- A press bar slides up and down between two fixed posts. One of these parts at each end keeps it in line.
- Bar: a channel 80 mm wide and 43 mm high, open downward, 448 mm long.
- Posts: channels 80 mm wide from front to back, with flat faces 460 mm apart. Their flanges run 43 mm outward from there. They are painted and may be rolled 1.5 mm too wide.
- Travel: 145 mm of jack stroke. At the bottom of it, the press's bed may stand only 66 mm below the bar's top face.
- Load: the sideways effect of up to 380 N on the pump handle. No pressing force.
- Paint dust, grease and some knocks.
- 6,000 a year.

To hold the bar both sideways and front to back, the part wraps three sides of the post. It is a U of 4 mm S235 strip, laser cut, bent, welded to the end of the bar and coated with it.

- **Gap:** 84 mm inside leaves 2 mm each side of a nominal post, and 1.25 mm on the widest one.
- **Floor:** 4 mm thick in the 6 mm between bar and post, so 2 mm stays free between the flat faces at each end, but the bends touch first.
- **Legs:** 43 mm inside the floor. They cover 41 mm of the post's flanges and stop short of their tips.
- **Height:** 40 mm, nearly that of the bar, which leaves 26 mm above the bed at the bottom of the travel.
- **Bends:** inner radius 4 mm, one thickness, which the strip takes without cracking and which still clears a nominal post's corner when the bar is centred. The bar can then shift 1.5 mm sideways before a corner meets a bend. On the widest post that falls to 0.9 mm bare, and to just over 0.5 mm with 0.1 mm of paint on each face. This sets the gap: at 83 mm the widest post would leave only 0.3 mm, the paint would use it up, and the bar could bind.

The model, in CadQuery:

```python
"""Guide fork."""

import cadquery as cq

FORK_T, FORK_H, FORK_L, FORK_GAP = 4, 40, 47, 84  # the gap keeps the bends off the corners of the widest painted post


def bent_u(gap, legs, t, radius):
    """Section of a strip bent to a U; its inner floor lies on y = 0."""
    outer = radius + t
    return (
        cq.Workplane("XY")
        .moveTo(-gap / 2 - t, legs)
        .vLineTo(radius)
        .tangentArcPoint((outer, -outer))
        .hLineTo(gap / 2 - radius)
        .tangentArcPoint((outer, outer))
        .vLineTo(legs)
        .hLineTo(gap / 2)
        .vLineTo(radius)
        .tangentArcPoint((-radius, -radius))
        .hLineTo(-gap / 2 + radius)
        .tangentArcPoint((-radius, radius))
        .vLineTo(legs)
        .close()
    )


result = bent_u(FORK_GAP, FORK_L - FORK_T, FORK_T, FORK_T).extrude(FORK_H)
```
